Needed: 600,000 a year, twelve for each monitoring relay. This is the moving part of a screw clamp, which pulls a copper wire against a fixed current bar.

Distances in mm run along the screw, from the bar's wire side toward the screw's head:

- Bar: 0 to 0.8, 2.9 wide, fixed. The wire lies on the other side of it, at right angles to the screw.
- Screw: M3 x 0.5, tip on the bar at 0.8, underside of the head at 6.8. It turns but does not travel.
- Wire: 0.5 to 2.5 mm²; the clamp opens 3 and closes fully.
- Plastic pocket: square, 5.8 at its narrowest; its flanks must stop this part turning.
- Torque up to 1 N·m, about 1.7 kN along the screw, taken without help from the plastic.
- Cabinet air to 60 °C.

The force has to run from the thread round to the far side of the wire, so the part is a closed loop folded from 1 mm steel strip, 5.6 mm wide to slide in the pocket without turning. Inside it is 3.6 mm wide, which clears the bar.

One flap would hold only two turns of thread. Both ends therefore overlap and are tapped together, which gives four. The inner flap meets the bar when the clamp is 3 mm open and so sets the end of travel. It stops 1.75 mm past the axis, close to the wall that backs it up.

The floor and the flaps are the weak points. In the floor, 1,700 × 3.6 / 8 over 5.6 × 1² / 6 is about 820 MPa, far beyond plain DC01 strip. Each flap hangs on one wall and takes about 850 N at 1.8 mm from it: 850 × 1.8 / 2 over the same section is again 820 MPa while the screw holds the flap level, and up to twice that, 1,640 MPa, if it does not. The cage is case-hardened after tapping, then zinc plated and straight afterwards baked at about 200 °C, since hydrogen from the plating can crack hardened steel under load. A small lasting set at full torque remains possible, in the flaps more than in the floor, and needs a torque test. The floor is left plain.

The part in FreeCAD (millimetres):

```python
"""Cage. A rising clamp folded from strip, with a plain floor, and tapped through both of its flaps.

z runs along the screw's axis toward its head, from the outside of the floor. With the clamp wide open, the bar's wire side lies at z = 4.
"""

import FreeCAD as App
import Part
from FreeCAD import Vector

PLAY = 0.1
THREAD = 3
CAGE_W, CAGE_T, CAGE_R, FLAP_GAP, FLAP_END = 5.6, 1, 0.5, 0.3, 1.75
OPENING = 3
STRIP = 0.8
FLAP_Z = CAGE_T + OPENING + STRIP
CAGE_H = FLAP_Z + 2 * CAGE_T + FLAP_GAP


def cage_outline():
    """The outline of the cage's strip, in x and z, with sharp bends: around the outside, then back along the inside."""
    outside, inside = CAGE_W / 2, CAGE_W / 2 - CAGE_T
    return [
        (FLAP_END, FLAP_Z + CAGE_T),
        (-outside, FLAP_Z + CAGE_T),
        (-outside, 0),
        (outside, 0),
        (outside, CAGE_H),
        (-outside + PLAY, CAGE_H),
        (-outside + PLAY, CAGE_H - CAGE_T),
        (inside, CAGE_H - CAGE_T),
        (inside, CAGE_T),
        (-inside, CAGE_T),
        (-inside, FLAP_Z),
        (FLAP_END, FLAP_Z),
    ]


def bends(shape, x):
    """The edges along y that lie at x or -x."""
    return [
        e
        for e in shape.Edges
        if abs(e.CenterOfMass.y) < 0.01 and abs(abs(e.CenterOfMass.x) - x) < 0.01
    ]


points = [Vector(x, -CAGE_W / 2, z) for x, z in cage_outline()]
outline = Part.makePolygon(points + points[:1])
cage = Part.Face(outline).extrude(Vector(0, CAGE_W, 0))
# inside of the bends
cage = cage.makeFillet(CAGE_R, bends(cage, CAGE_W / 2 - CAGE_T))
# outside of the bends
cage = cage.makeFillet(CAGE_R + CAGE_T, bends(cage, CAGE_W / 2))
# thread through both flaps
cage = cage.cut(
    Part.makeCylinder(THREAD / 2, CAGE_H - FLAP_Z + CAGE_R, Vector(0, 0, FLAP_Z - CAGE_R))
)

result = cage
Part.show(result)
```
